- Carries two levels and a vernier over a fixed slope dial in a compass. Slopes should read to 10 minutes.
- Datum: the spindle's axis, with y pointing away from the zero mark. The underside runs 0.5 mm above the dial.
- Spindle key: 4.4 mm round, flats 3.8 mm apart across x.
- Dial: one-degree ticks end at radius 29.5 mm and start at 27 or further in. Per cent ticks run from about 30 to 33 mm.
- The needle's post, 3 mm thick, stands 8 mm from the axis, on the zero side at mid-travel. The frame turns 92.8° each way round it.
- Round level: a 4 mm stud at (14, 7.5).
- Tube level: its bracket is tied on by two 1.98 mm pins at (−12.5, 6) and (1.5, 6).
- Non-magnetic, flat, 1,500 a year, no press tools.

A flat outline with a fine scale suits laser cutting and engraving, here from 0.8 mm C260 brass sheet.

The post rules out a plain plate, so the frame is a tapered loop. Two legs, 2.5 mm wide, run from a cross bar to the vernier's arc. The bar starts at y = 3. At 92.8° the post's edge reaches 8 × sin 2.8° + 1.5 = 1.9 mm, so it would pass a bar from y = 2 by 0.1 mm if the frame sits square on its key. But the play on the flats lets the frame be clamped up to 2.7° askew. The post's edge then reaches 8 × sin 5.5° + 1.5 = 2.3 mm and would strike that bar, 0.3 mm too far. Starting at y = 3 leaves 0.7 mm even then.

The arc spans radii 27.5 to 31.5 mm. Inside it the ends of the degree ticks show, and outside it the per cent ticks. The zero line crosses the whole arc and so serves both scales. Six steps on each side fill 11°, which makes each 1.83° against 2° on the dial: a difference of 10 minutes.

Round lobes of 10 mm give metal round the spindle and the stud. Both openings have 0.1 mm of play, and the pin holes are 2 mm. The vernier stands above the dial, so it must be read square on.

The model, in OpenSCAD:

```openscad
// Vernier frame.

$fn = 96;
ARC_FN = 360;  // for the large radii
EPS = 0.01;

TICK_W = 0.15;
TICK_DEPTH = 0.3;
KEY_D = 4.4;
KEY_AF = 3.8;
SHEET_T = 0.8;
FRAME_R = 31.5;
FRAME_HALF = 15;
FRAME_TAPER = 9;
FRAME_CORNER = 3;
LEG_W = 2.5;
BAR_FROM = 3;  // the bar clears the needle's post even if the frame sits askew on its key
BAR_TO = 9;
LOBE_D = 10;
VERNIER_R = 27.5;
VERNIER_SPAN = 11;
VERNIER_STEPS = 6;  // in steps of 10 minutes
VERNIER_TO = [[3, 29.2], [1, 28.8]];  // [step, radius]
STEADY_D = 2;
STEADY_AT = [[-12.5, 6], [1.5, 6]];
CUP_AT = [14, 7.5];
CUP_STUD_D = 4;
PLAY = 0.1;

// [angle, from, to] of each tick of a scale; the roundest values get the longest ticks.
function tick_end(v) = [for (end = VERNIER_TO) if (v % end[0] == 0) end[1]][0];

VERNIER_TICKS = concat(
    [for (v = [-VERNIER_STEPS : VERNIER_STEPS]) if (v != 0)
        [v * VERNIER_SPAN / VERNIER_STEPS - 90, VERNIER_R - 0.1, tick_end(v)]],
    [[-90, VERNIER_R - 0.1, FRAME_R + 0.1]]  // the zero runs right across, as the index of the grade scale
);

// The grooves of a scale, in a face at the height top.
module engraving(scale, top) {
    for (tick = scale)
        rotate(tick[0])
            translate([tick[1], -TICK_W / 2, top - TICK_DEPTH])
                cube([tick[2] - tick[1], TICK_W, TICK_DEPTH + EPS]);
}

module two_flats(d, across) {
    intersection() {
        circle(d = d);
        square([across, d], center = true);
    }
}

// The frame's taper, from y = top out to an arc about the spindle.
module wedge(half, top, radius, corner) {
    low = -radius - 1;
    x_low = half + low * tan(FRAME_TAPER);
    x_top = half + top * tan(FRAME_TAPER);
    offset(r = corner) offset(delta = -corner)
        intersection() {
            polygon([[x_low, low], [x_top, top], [-x_top, top], [-x_low, low]]);
            circle(r = radius, $fn = ARC_FN);
        }
}

module frame() {
    difference() {
        union() {
            difference() {
                wedge(FRAME_HALF, BAR_TO, FRAME_R, FRAME_CORNER);
                wedge(FRAME_HALF - LEG_W, BAR_FROM, VERNIER_R, SHEET_T);
            }
            for (at = [[0, 0], CUP_AT])
                translate(at) circle(d = LOBE_D);
        }
        two_flats(KEY_D + PLAY, KEY_AF + PLAY);
        for (at = STEADY_AT)
            translate(at) circle(d = STEADY_D);
        translate(CUP_AT) circle(d = CUP_STUD_D + PLAY);
    }
}

difference() {
    linear_extrude(SHEET_T) frame();
    engraving(VERNIER_TICKS, SHEET_T);
}
```
